- Seat on a bridge girder for the cradle of a gearbox and motor.
- Datum: the centre of the girder's side, at mid-span. The side is 250 mm high and its wall only 6 mm thick.
- The cradle's back plate has four holes for M12, at 70 mm to either side and 85 mm above and below the datum.
- A post foot, 90 mm wide and 56 mm high, is already on the wall, centred 82.5 mm above the datum. It must stay clear.
- A row of 10 mm holes for cable clips runs along the wall, 103 mm below the datum. They are 125 mm apart, with one at mid-span.
- Loads: 120 kg with its centre 250 mm off the wall, plus 330 N m of drive reaction.
- The seat must lie in one plane with two bearing seats 2,345 mm away on either side.
- 12 a year.

Weight and drive reaction add up to about 0.62 kN m. On the middle of a 6 mm wall that would dish it, so the pad is 230 mm high and ends 10 mm from each edge of the girder. The girder's top and bottom walls then take the moment as a pair of forces of 2.7 kN.

It is S355 plate, 220 mm wide, laser cut and welded on. Half a millimetre is ground off afterwards, in line with the two bearing seats, which leaves 19.5 mm. That gives the four M12 threads more than one and a half diameters. Each row of two screws holds 0.62 kN m / 170 mm = 3.7 kN.

A notch 100 mm wide and 68 mm deep in the top edge passes round the post foot, with 5 mm to spare on each side.

The pad is narrower than the cradle's back plate. At that plate's 250 mm, its side edges would lie 125 mm from mid-span and run through the middle of two clip holes, which the welds would have to cross. A width of 220 mm leaves 10 mm from each edge to the hole for the weld. The back plate stays 250 mm wide, as the two cheeks welded to it measure 236 mm over their outer faces, and stands 15 mm over the pad on each side. The clip hole at mid-span stays covered.

The part in FreeCAD (millimetres):

```python
"""Cradle pad."""

import FreeCAD as App
import Part
from FreeCAD import Vector

BOTH = (-1, 1)


def grid(dx, dy, x=0, y=0):
    """The four corners of a hole pattern."""
    return [(x + i * dx / 2, y + j * dy / 2) for i in BOTH for j in BOTH]


SEAT_STOCK = 0.5  # ground off the joint faces of plates after welding
MOUNT_PAD = 20 - SEAT_STOCK
MOUNT_HEIGHT = 230
PAD_WIDTH = 220  # keeps the side welds clear of the girder's clip holes
CRADLE_SCREWS = grid(140, 170)
CRADLE_NOTCH = (100, 136, 0, MOUNT_HEIGHT / 2)


def rounded_plate(length, width, corner, x=0, y=0):
    """A plate as thick as the pad, centred on x, y, with rounded corners."""
    plate = Part.makeBox(length, width, MOUNT_PAD, Vector(x - length / 2, y - width / 2, 0))
    uprights = [e for e in plate.Edges if abs(e.tangentAt(e.FirstParameter).z) > 0.9]
    return plate.makeFillet(corner, uprights)


def drill(shape, d, spots):
    """Holes at spots, right through."""
    holes = [Part.makeCylinder(d / 2, MOUNT_PAD + 2, Vector(x, y, -1)) for x, y in spots]
    return shape.cut(holes)


def window(shape, length, width, x=0, y=0, corner=12):
    return shape.cut(rounded_plate(length, width, corner, x, y))


pad = rounded_plate(PAD_WIDTH, MOUNT_HEIGHT, 6)
pad = window(pad, *CRADLE_NOTCH)
pad = drill(pad, 12, CRADLE_SCREWS)

result = pad.removeSplitter()
Part.show(result)
```
